We need a holder for each wheel's gear motor, which lies flat over the robot's base deck. Measure from the gearhead's front face and the deck's top.

The axle is 13.5 mm above the deck. The gearhead is 22 mm across and 18 mm long, its edges chamfered by 0.4 mm, with a boss 12 mm across and 2 mm high, and four M2.5 threads, 4 mm deep, on a 17 mm circle. Two M3 screws come up through the deck, 9.5 mm behind the face and 10 mm either side of the axle.

Ahead of the face, a turning hub 21 mm across begins at 4.5 mm. A cradle steadies the motor's can; it ends 17 mm behind the face.

The wheel puts 3.6 N upward, up to 22 mm ahead of the face, and up to 0.12 N m of torque, either way. Six a year.

The holder has to locate the gearhead squarely and fit in the 4.5 mm between its face and the hub. Sheet does that: 1.52 mm of aluminium plus a 2.1 mm screw head leaves 0.9 mm. One blank, laser-cut and folded once, needs no tooling.

The foot runs back 16 mm under the gearhead, which leaves the wheel's side free and stops 1 mm short of the cradle. The gearhead's underside is 2.5 mm above the deck, so the foot clears it by 1 mm. The fold's inner curve rises higher, to 3 mm, and the gearhead's chamfer just makes room for it: the flat face begins 2.9 mm above the deck, where the curve stands less than 0.01 mm off the upright. The fold's inner radius must therefore not exceed 1.5 mm. The deck screws enter clinch nuts pressed into 4.2 mm holes; 10 mm off the axle, the nuts clear the curve of the gearhead by 1.5 mm. An M3 clinch nut also needs 4.8 mm from its centre to the foot's side edge, or the edge bulges and grips it less. A blank 29 mm wide would leave only 4.5 mm, so it is 30 mm wide, which gives 5 mm.

A 12.2 mm bore centres the boss. Two of the four threads are used, level with the axle. Peak torque loads each by 0.12 N m / 17 mm = 7 N. At the axle's height, bore and screw holes leave 12.4 mm of the 30 mm wide upright. Even if the wheel's whole load bends it there, 3.6 N × 22 mm / 4.8 mm³ makes 17 MPa, far below yield.

The model, in FreeCAD:

```python
"""Motor bracket. The foot lies on z = 0 and runs in under the gearhead, which seats on x = 0."""

import math

import FreeCAD as App
import Part
from FreeCAD import Vector

M25_HOLE = 2.7
DECK_T = 2
BASE_Z = 7
BASE_TOP = BASE_Z + DECK_T
WHEEL_D = 45
AXLE_Z = WHEEL_D / 2
GEAR_PCD = 17
BRACKET_T, BRACKET_W, BRACKET_H, BRACKET_FOOT, BRACKET_CORNER = 1.52, 30, 25.5, 16, 5  # the width leaves each clinch nut 5 mm to the edge
BRACKET_BOLT, BRACKET_BORE, CLINCH_HOLE = (9.5, 10), 12.2, 4.2


def point(x, z):
    """A point of the section, on the bracket's -y side."""
    return Vector(x, -BRACKET_W / 2, z)


def bend(r):
    """The middle of the bend's arc of radius r."""
    return point(-t + r * math.sqrt(0.5), 2 * t - r * math.sqrt(0.5))


t, axis = BRACKET_T, AXLE_Z - BASE_TOP
section = Part.Wire([
    Part.makeLine(point(-BRACKET_FOOT, 0), point(-t, 0)),
    Part.Arc(point(-t, 0), bend(2 * t), point(t, 2 * t)).toShape(),
    Part.makeLine(point(t, 2 * t), point(t, BRACKET_H)),
    Part.makeLine(point(t, BRACKET_H), point(0, BRACKET_H)),
    Part.makeLine(point(0, BRACKET_H), point(0, 2 * t)),
    Part.Arc(point(0, 2 * t), bend(t), point(-t, t)).toShape(),
    Part.makeLine(point(-t, t), point(-BRACKET_FOOT, t)),
    Part.makeLine(point(-BRACKET_FOOT, t), point(-BRACKET_FOOT, 0)),
])
bracket = Part.Face(section).extrude(Vector(0, BRACKET_W, 0))

corners = [
    e for e in bracket.Edges
    if abs(e.CenterOfMass.z - BRACKET_H) < 1e-4 and abs(abs(e.CenterOfMass.y) - BRACKET_W / 2) < 1e-4
]
bracket = bracket.makeFillet(BRACKET_CORNER, corners)

holes = [Part.makeCylinder(BRACKET_BORE / 2, t + 2, Vector(-1, 0, axis), Vector(1, 0, 0))]
for s in (1, -1):
    holes.append(Part.makeCylinder(CLINCH_HOLE / 2, t + 2, Vector(-BRACKET_BOLT[0], s * BRACKET_BOLT[1], -1)))
    holes.append(Part.makeCylinder(M25_HOLE / 2, t + 2, Vector(-1, s * GEAR_PCD / 2, axis), Vector(1, 0, 0)))

result = bracket.cut(holes)
Part.show(result)
```
